This part clamps the inner rings of two preloaded bearings, with a spacer between them, on the M20 x 1 end of a hollow steel shaft. The last inner ring is 24.2 mm across, and its face is the datum. The outer ring beside it has a 29 mm bore and ends level; it stands still, and must not be touched. The shaft goes on for 4 mm past the datum, and a fixed strip crosses at 4.5 mm. Pull along the axis reaches about 0.8 kN. The joint is tightened, run in and tightened again, and then must hold for good from -20 to 50 °C, yet come apart for repair. Two go into each instrument, 6,000 a year.

The height is tight, so a nut and a locknut won't fit under the strip. One nut of 3.5 mm has to do, locked by a wicking thread adhesive after the second tightening; for repair, the nut alone is heated to about 250 °C and turned off while hot, and the bearing beside it is replaced.

Its 3.5 turns carry 0.8 kN with a shear of under 10 MPa. The material is stainless steel 420, like a bearing in its growth, so the clamp force holds through the heat.

Only a flat land of 23.8 mm bears on the inner ring. From there the face slopes back by 0.8 mm to the 27 mm outside, clear of the outer ring. Thread and land are turned in one chucking, so the nut pulls square and doesn't bend the shaft. The other face has two slots, 3 mm wide and 1 mm deep, for a key from behind, so the outside stays round as turned.

CAD program (build123d, mm):

```python
"""Ring nut. Is pulled tight on the inner rings and the spacer between them, again after the unit has run in, and is then locked by wicking thread adhesive."""

import math
from build123d import *

BEARING_D = 20
ABUTMENT_D = 23.8
NUT_OD, NUT_H, NUT_SLOT = 27, 3.5, (3, 1)


def turned(profile, plane=Plane.XY):
    """A solid of revolution through (radius, height); a third number chamfers that corner."""
    with BuildPart() as body:
        with BuildSketch(Plane.XZ):
            with BuildLine():
                Polyline(chamfered(profile), close=True)
            make_face()
        revolve(axis=Axis.Z)
    return plane.location * body.part


def chamfered(profile):
    points = []
    for before, here, after in zip(profile[-1:] + profile, profile, profile[1:] + profile[:1]):
        if len(here) == 2:
            points.append(here)
            continue
        for other in (before, after):
            share = here[2] / math.dist(here[:2], other[:2])
            points.append((here[0] + (other[0] - here[0]) * share, here[1] + (other[1] - here[1]) * share))
    return points


RING_NUT = [(BEARING_D / 2, 0), (ABUTMENT_D / 2, 0), (NUT_OD / 2, 0.8), (NUT_OD / 2, NUT_H), (BEARING_D / 2, NUT_H)]

with BuildPart() as nut:
    add(turned(RING_NUT))
    with Locations((0, 0, NUT_H)):
        Box(2 * NUT_OD, NUT_SLOT[0], 2 * NUT_SLOT[1], mode=Mode.SUBTRACT)  # slots for the key

result = nut.part
```
